Three servo motors drive a robot's wrist by toothed belts and hang on the rear of its elbow housing; this part holds them. With the common shaft axis as datum, x right and y up as seen from the front, the housing has M6 threads at (0, 45), (±63, -30) and (-42, -62). The motor axes stand 46.9 mm out, at 30°, 150° and 270°. Each motor has a 60 mm square flange 8 mm thick, a 50 mm pilot and four holes for M5 on a 70 mm circle.

Each must shift 2.5 mm inward to take its belt and 1.5 mm outward to tension it, and be clamped from behind, as the front is shut in. Belt pull reaches about 160 N at peak, plus preload. Motor flanges sit 10 mm behind the housing. 900 a year.

Each motor has to slide and still be guided, so its pilot runs in a slot 50.04 mm wide with 4 mm of travel. The lower motor slides up and down, the upper two sideways. The M5 screws get 5.5 mm slots with the same travel.

Nobody can hold a nut at the front. Square nuts therefore lie in pockets of 15 x 8.3 mm, 5 mm deep, in the front face. The pocket's sides stop them turning, and its length lets them travel with the motor. The plate takes 9 of the 10 mm available and leaves 1 mm for a sheet that keeps the nuts in.

Under each nut 4 mm of metal remains. With the 8 mm flange and a 4 mm nut, a 16 mm screw just fills the stack.

Through slots and blind pockets make this a milling job, from 6061-T6 plate. The outline is 150 x 136 mm, with large lower corners.

CAD program (CadQuery, mm):

```python
"""Motor plate."""

import math
import cadquery as cq

CLEAR = {3: 3.4, 4: 4.5, 5: 5.5, 6: 6.6, 8: 9, 10: 11}
PLAY = 0.04
MOTOR_PILOT, MOTOR_BOLTS = 50, 70
BELT_SPAN = 46.9
BELT_SETTING, SLIDE_ANGLES = (-2.5, 1.5), (270, 0, 180)  # each wrist motor slides in to take its belt and out to tension it
ARM_REAR = -95
MOTOR_FACE = -105
RETAINER_T = 1
NUT_POCKET = (15, 8.3, 5)
MOTOR_ANGLES = (270, 30, 150)
MOTOR_PLATE_SPOTS = [(0, 45), (-63, -30), (63, -30), (-42, -62)]


def polar(r, angle):
    return r * math.cos(math.radians(angle)), r * math.sin(math.radians(angle))


thick = ARM_REAR - RETAINER_T - MOTOR_FACE
travel = BELT_SETTING[1] - BELT_SETTING[0]
middle = sum(BELT_SETTING) / 2

part = (
    cq.Workplane("XY", origin=(0, -13, MOTOR_FACE))
    .rect(150, 136)
    .extrude(thick)
    .edges("|Z and >Y")
    .fillet(6)
    .edges("|Z and <Y")
    .fillet(42)
)

for motor_angle, slide_angle in zip(MOTOR_ANGLES, SLIDE_ANGLES):
    # x is the way that tensions the belt
    plane = cq.Plane(
        origin=(*polar(BELT_SPAN, motor_angle), MOTOR_FACE),
        xDir=(*polar(1, slide_angle), 0),
        normal=(0, 0, 1),
    )
    slide = cq.Workplane(plane).center(middle, 0)
    pilot = MOTOR_PILOT + PLAY
    pilot_slot = slide.slot2D(travel + pilot, pilot).extrude(thick)
    bolt_slots = (
        slide.polarArray(MOTOR_BOLTS / 2, 45, 360, 4, rotate=False)
        .slot2D(travel + CLEAR[5], CLEAR[5])
        .extrude(thick)
    )
    nut_pockets = (
        slide.workplane(offset=thick - NUT_POCKET[2])
        .polarArray(MOTOR_BOLTS / 2, 45, 360, 4, rotate=False)
        .rect(*NUT_POCKET[:2])
        .extrude(NUT_POCKET[2])
        .edges("|Z")
        .fillet(1.8)
    )
    part = part.cut(pilot_slot).cut(bolt_slots).cut(nut_pockets)

result = (
    part.faces(">Z")
    .workplane(origin=(0, 0, 0))
    .pushPoints(MOTOR_PLATE_SPOTS)
    .hole(CLEAR[6])
)
```
